This part keeps milk and steam out of a robot joint where its plastic cap meets the cast housing. The joint is opened for repairs, so the seal must survive being uncovered.

The datum is the housing's rim plane, which cuts the Ø98 mm barrel at 21° from square. Radii are as seen along the barrel's axis. The housing has a seat 1 mm deep below the plane, from radius 45.5 to 48.2, with a thin lip outside it. The cap's flat rim stops 0.35 mm above the plane and covers about radius 46.6 to 49.

Only three M2 screws pull the cap down, and the cap is thin, so keep the closing force low. The target is IP54. Three per arm, 3,000 a year.

Seat and cap leave 1 + 0.35 = 1.35 mm. A solid rubber strip would need close tolerances there, or would bow the cap between its three screws. Closed-cell foam 2 mm thick is pressed by a third, which takes up an uneven rim at low force.

The barrel is cut at a slope, so the seal is an ellipse: 103.0 × 96.2 mm outside and 98.8 × 92.2 mm inside. Cut to that shape it lies flat in its seat without stretching or puckering, and it has no joint to leak. It stands 0.1 mm inside the housing's lip, which keeps it in place while the cap goes on. The 2 mm width leaves about 1.5 mm under the cap's rim.

A steel-rule die cuts it from sheet in one stroke and is cheap enough for this volume.

The model, in build123d:

```python
"""Large gasket, not yet pressed. Its underside is on z = 0, the floor of the seat, 1 mm below the housing's rim plane; z is square to that plane, and x runs up its slope."""

import math
from build123d import *

SHOULDER_OUT = 120
GAP = 0.5  # turning gap under the band
SPLIT_SLOPE = 21
RING_T = 1.5
GASKET_T = 2
GASKET_W = 2
RIM_LIP = 0.8
DISC_UP = 5.2
LINING_T = 0.5
WASHER_T = 0.8
READ_GAP = 1.4
MAGNET_HUB_H = 5.6
MAGNET_SHIFT = 0.8
LOW_POST = 12
HIGH_POST = 10
BOARD_T = 1.6


class Size:
    """A size of joint. Its axis is z, with the cap up and the output down; the branch runs along x.
    waist: the link's radius at shares of its length;
    wave: the bearing spring's radii, sheet, working height and newtons; clutch: the brake's disc spring, as sheet, free and fitted height and newtons;
    clip: groove radius, thickness, width and lug; seal: the shaft seal's inner radius and width; bus_hole: radius in the drive board;
    flange_pocket, plate_pocket: mean radius and width; phase: motor lead and amps at the rated torque."""

    def __init__(s, **sizes):
        vars(s).update(sizes)
        s.collar_r, s.branch_r = s.r - RING_T, s.r - s.wall - 1.2
        s.flange_top = -s.mouth - GAP
        s.flange_low = s.flange_top - s.collar
        s.gear_out = s.flange_top - 2
        s.gear_step = s.gear_out + s.spline_h
        s.gear_back = s.gear_step + s.gear_h
        s.plate_top = s.gear_back + s.plate_t
        s.seat = s.plate_top + s.rim_t
        s.front_bearing = s.gear_back + 1
        s.rotor_low = s.front_bearing + s.bearing_w + 1
        s.stack_low = s.rotor_low + 2
        s.rear_bearing = s.stack_low + s.stack + s.winding + 1.5
        s.deck = s.rear_bearing + s.bearing_w + 2
        s.encoder_board = s.deck + LOW_POST
        s.hub_top = s.encoder_board - READ_GAP
        s.tail = s.hub_top - s.tail_w
        s.drive_board = s.encoder_board + BOARD_T + HIGH_POST
        s.output_magnet = s.encoder_board + BOARD_T + READ_GAP
        s.tube_top = s.output_magnet + MAGNET_HUB_H + MAGNET_SHIFT
        s.washer = s.deck + DISC_UP - LINING_T - WASHER_T
        s.nose_r, s.can_r, s.register_r = s.shaft_r - 0.5, s.stator_r + 3, s.gear_circle - 6


LARGE = Size(
    name="Large", r=49, mouth=53.5, collar=8.5, band=4.5, step=SHOULDER_OUT, seam=61, waist=((0.5, 44),), split=34.5, trim_z=53.5, trim_r=47, crown_r=38, trim_h=8.5,
    wall=3.5, socket_r=44, coupling=(12, 3, 8), link_flange=5, lug_r=42, shelf=7,
    gear=20, gear_r=45, gear_h=19, spline_r=35, spline_h=8.5, teeth_r=25.4, gear_screws=(12, 3, 30), gear_circle=42, output_screws=(16, 3, 10), output_circle=31,
    plate_t=2.5, rim_t=3, stator_r=35, stack=10, winding=5, gap_r=25.5, rotor_r=20, bearing="6804", shaft_r=10, bearing_r=16, bearing_w=7, race=1.9,
    wave=(13.2, 15.8, 0.4, 1.6, 50), bore_r=6, tube_r=7.5, tail_bearing="6702-2Z", tail_r=10.5, tail_w=4, seal=(12, 4), bus_hole=7, bracket_post="Board post",
    hub_r=12.5, hub_flange=17.5, clutch=(0.45, 1.05, 0.6, 85), disc_teeth=3, clip=(11.95, 1.2, 3, 4.4), pin_r=30.5, posts=(14, 120, 240), post_r=34, magnet_r=22.25, board_r=42,
    sockets={"J1": (9.5, 21, 0), "J2": (21.5, 9, 0), "J3": (20.5, -7.5, -90), "J4": (23, -24, 0), "J5": (-28, -13.5, 0), "J6": (13, 6, 90), "J7": (21, 19, 0), "J8": (-2, 21, 0)},
    encoder_socket=(22, -24.5, 90), flange_pocket=(18.5, 16), plate_pocket=(27, 12),
    motor="70 x 10, bore 40, 48 V, 0.75 N m", phase=("AWG16", 7.2), rated=52, peak=107, speed=190)


def rim_outline(s, inset):
    """On the split plane, so far inside the barrel's outside."""
    return Wire([Edge.make_ellipse((s.r - inset) / math.cos(math.radians(SPLIT_SLOPE)), s.r - inset)])


s = LARGE

with BuildPart() as gasket:
    extrude(Face(rim_outline(s, RIM_LIP + 0.1), [rim_outline(s, RIM_LIP + 0.1 + GASKET_W)]), GASKET_T)

result = gasket.part
```
